Design the piston of a double-acting gripper cylinder with a 44 mm bore, for 2 to 8 bar and a million strokes a year. Heights count from the cylinder's floor, on which it rests at one end of its 6 mm travel; at the other end it stops against a 20 mm boss whose face is at 13.5 mm, below a roof at 18 mm with a 1 mm fillet at the boss. It carries a steel stem, 13.94 mm across with a 1.2 mm long lead-in and an M6 thread in its end, which stands at 5 mm when the piston is down; the stem passes out through the boss, and no air may leak past the joint. A rim round the floor, 36 mm inside at its foot and 41 mm at its top, rises to 4.4 mm, and 1.8 mm airways enter the bore at 5.5 and 17 mm, which no seal may cross; 1,500 pieces a year.

Every feature is round, so it is turned from 6061-T6 bar in two chuckings and anodised. The diameter is 43.75 mm. Only the seal touches the bore, and the stem does the guiding.

The seal is an X-ring in a 3 mm groove, from 6.8 to 9.8 mm above the lower face. Over the 6 mm travel it sweeps 6.8 to 15.8 mm, between the airways' edges at 6.4 and 16.1 mm.

The whole is 11 mm high. A 22 mm recess takes the boss, and its floor at 7.5 mm meets the boss after exactly 6 mm. Below, a 20 mm hub lands on the cylinder's floor, and a cone widens from it to the rim at 5.4 mm. That leaves 1 mm above the floor's own rim, through which the lower airway can lift the piston.

The stem's end sits in a 14 mm seat, which centres it. A countersunk M6 screw draws it in, with a small O-ring round the screw.

CAD program (FreeCAD, mm):

```python
"""Piston, from its lower face.

BOSS_Z and DISH_Z (the cylinder's floor) count from the gripper's mounting face, 4 mm below that floor.
"""

import math
import FreeCAD as App
import Part
from FreeCAD import Vector

STROKE = 6  # of each jaw
WEDGE_ANGLE = 45  # to the axis, of the wedge through which the piston moves the jaws
LIFT = STROKE / math.tan(math.radians(WEDGE_ANGLE))  # of the piston
EDGE = 0.3  # chamfer of edges and mouths
BORE_D = 44
PISTON_PLAY = 0.25
STEM_BORE = 14
BOSS_D = 20
BOSS_Z = 17.5
DISH_Z = 4
ISO10642_HEAD = 2.24  # head over thread diameter
SINK = 0.1  # countersunk heads lie so far under the face
PISTON_D, PISTON_H, PISTON_HUB_D = BORE_D - PISTON_PLAY, 11, 20
RIM_FROM = 5.4
RECESS_D, RECESS_Z = BOSS_D + 2, BOSS_Z - DISH_Z - LIFT  # takes the boss
PISTON_GLAND_D, PISTON_GLAND_W, PISTON_GLAND_Z = 39.5, 3, 6.8
STEM_SEAT_Z = 5
CENTRE_M = 6
CENTRE_CLEAR = 6.4
SCREW_GLAND_D, SCREW_GLAND_H = 9.2, 0.75

r, hub, recess, seat = PISTON_D / 2, PISTON_HUB_D / 2, RECESS_D / 2, STEM_BORE / 2
head = ISO10642_HEAD * CENTRE_M / 2 + SINK
profile = [
    (head, 0), (hub, 0), (hub + RIM_FROM, RIM_FROM), (r - EDGE, RIM_FROM), (r, RIM_FROM + EDGE),
    (r, PISTON_GLAND_Z), (PISTON_GLAND_D / 2, PISTON_GLAND_Z),
    (PISTON_GLAND_D / 2, PISTON_GLAND_Z + PISTON_GLAND_W), (r, PISTON_GLAND_Z + PISTON_GLAND_W),
    (r, PISTON_H - EDGE), (r - EDGE, PISTON_H),
    (recess + EDGE, PISTON_H), (recess, PISTON_H - EDGE), (recess, RECESS_Z),
    (seat + EDGE, RECESS_Z), (seat, RECESS_Z - EDGE), (seat, STEM_SEAT_Z),
    (SCREW_GLAND_D / 2, STEM_SEAT_Z), (SCREW_GLAND_D / 2, STEM_SEAT_Z - SCREW_GLAND_H),
    (CENTRE_CLEAR / 2, STEM_SEAT_Z - SCREW_GLAND_H), (CENTRE_CLEAR / 2, head - CENTRE_CLEAR / 2),
]
points = [Vector(x, 0, z) for x, z in profile]
face = Part.Face(Part.makePolygon(points + points[:1]))
piston = face.revolve(Vector(0, 0, 0), Vector(0, 0, 1), 360)

result = piston
Part.show(result)
```
